- First reduction in a sheet feeder: one motor in, three gears out. 40,000 a year.
- Runs on a 5 mm steel journal, 10.5 mm long, between a steel plate (height 0) and an 8 mm head.
- Motor pinion: brass, 17 teeth, module 0.5, 20 mm away, ending at height 5.8. Torque 20 N mm at most.
- Outputs, all acetal, module 0.6: two 47-tooth gears 21.0 mm away, at heights 6.3 to 10.3, and a 48-tooth gear 21.3 mm away, at heights 7.3 to 10.3.
- Seen from the front, the motor lies at 50 degrees, the outputs at 215, 328 and 108 degrees.
- Below the 48-tooth gear, its shaft's end carries a clip 9 mm across, at heights 5.3 to 6.
- Greased once, at assembly.

The centres give the teeth: 2 x 20 / 0.5 - 17 = 63 for the wheel, and 2 x 21 / 0.6 - 47 = 23 for the pinion, which also fits the 48-tooth gear. Wheel and pinion are one moulding in PA6, unlike the acetal gears that it drives.

The wheel lies at heights 2.3 to 5.8, next to the plate, and the pinion from 5.8 to 10.3, so all three outputs pass over the wheel. At 32.5 mm across, the wheel clears the neighbouring shaft's clip by 21.3 - 4.5 - 16.25 = 0.55 mm.

The motor's 20 N mm becomes 74 N mm here. If one output takes it all, the pinion tooth sees 74 / 6.9 = 10.7 N, or about 18 MPa on the narrowest 3 mm face. A 1.8 mm web joins rim and hub. The hub runs down to 0.2 mm above the plate, so the bore is 10.1 mm long, which limits the gear's tilt.

The model, in FreeCAD:

```python
"""Cluster gear."""

import math

import FreeCAD as App
import Part
from FreeCAD import Vector

SIDES = (-1, 1)


def polar(radius, angle):
    return radius * math.cos(math.radians(angle)), radius * math.sin(math.radians(angle))


DRAFT = 0.6
PLAY = 0.2
RUN = 0.15
STUD_D = 5
HUB_D = 8
FAST_ROW = (2.3, 5.8)
SLOW_ROW = (6.3, 10.3)
FINE = 0.5
COARSE = 0.6
BACKLASH = 0.2
CLUSTER_WHEEL = 63
CLUSTER_PINION = 23


def teeth(module, count, z0, z1):
    """A 20 degree involute spur gear with a tooth on +x."""
    pitch = module * count / 2

    def roll(r):
        angle = math.acos(min(1, pitch * math.cos(math.radians(20)) / r))
        return math.tan(angle) - angle

    flank = [
        (r, math.degrees((math.pi - BACKLASH) / 2 / count + roll(pitch) - roll(r)))
        for r in (pitch - 1.25 * module, pitch, pitch + module)
    ]
    flanks = [
        [Vector(*polar(r, 360 * k / count + s * half), z0) for r, half in flank[::-s]]
        for k in range(count)
        for s in SIDES
    ]
    edges = []
    for (start, middle, end), following in zip(flanks, flanks[1:] + flanks[:1]):
        edges.append(Part.Arc(start, middle, end).toShape())
        edges.append(Part.LineSegment(end, following[0]).toShape())
    return Part.Face(Part.Wire(edges)).extrude(Vector(0, 0, z1 - z0))


def bore(diameter, z0, waist, z1):
    """A running bore, cored from both ends to its waist."""
    radius = diameter / 2
    slope = math.tan(math.radians(DRAFT))
    lower = Part.makeCone(radius + (waist - z0) * slope, radius, waist - z0, Vector(0, 0, z0))
    upper = Part.makeCone(radius, radius + (z1 - waist) * slope, z1 - waist, Vector(0, 0, waist))
    return lower.fuse(upper)


def wheel(module, count, z0, z1, hub=HUB_D):
    """A toothed rim on a thin web."""
    depth = z1 - 1.8 - z0
    base = Vector(0, 0, z0)
    recess = Part.makeCylinder(module * (count - 8) / 2, depth, base).cut(
        Part.makeCylinder(hub / 2, depth, base)
    )
    return teeth(module, count, z0, z1).cut(recess)


def stud_hub(end):
    radius = (HUB_D + 0.4) / 2
    tip = radius - (end - PLAY) * math.tan(math.radians(DRAFT))
    return Part.makeCone(tip, radius, end - PLAY, Vector(0, 0, PLAY))


wheel_teeth = CLUSTER_WHEEL
module = COARSE
pinion_teeth = CLUSTER_PINION

result = (
    wheel(FINE, wheel_teeth, *FAST_ROW)
    .fuse(teeth(module, pinion_teeth, FAST_ROW[1], SLOW_ROW[1]))
    .fuse(stud_hub(FAST_ROW[1]))
    .cut(bore(STUD_D + RUN, PLAY, FAST_ROW[1], SLOW_ROW[1]))
    .removeSplitter()
)
Part.show(result)
```
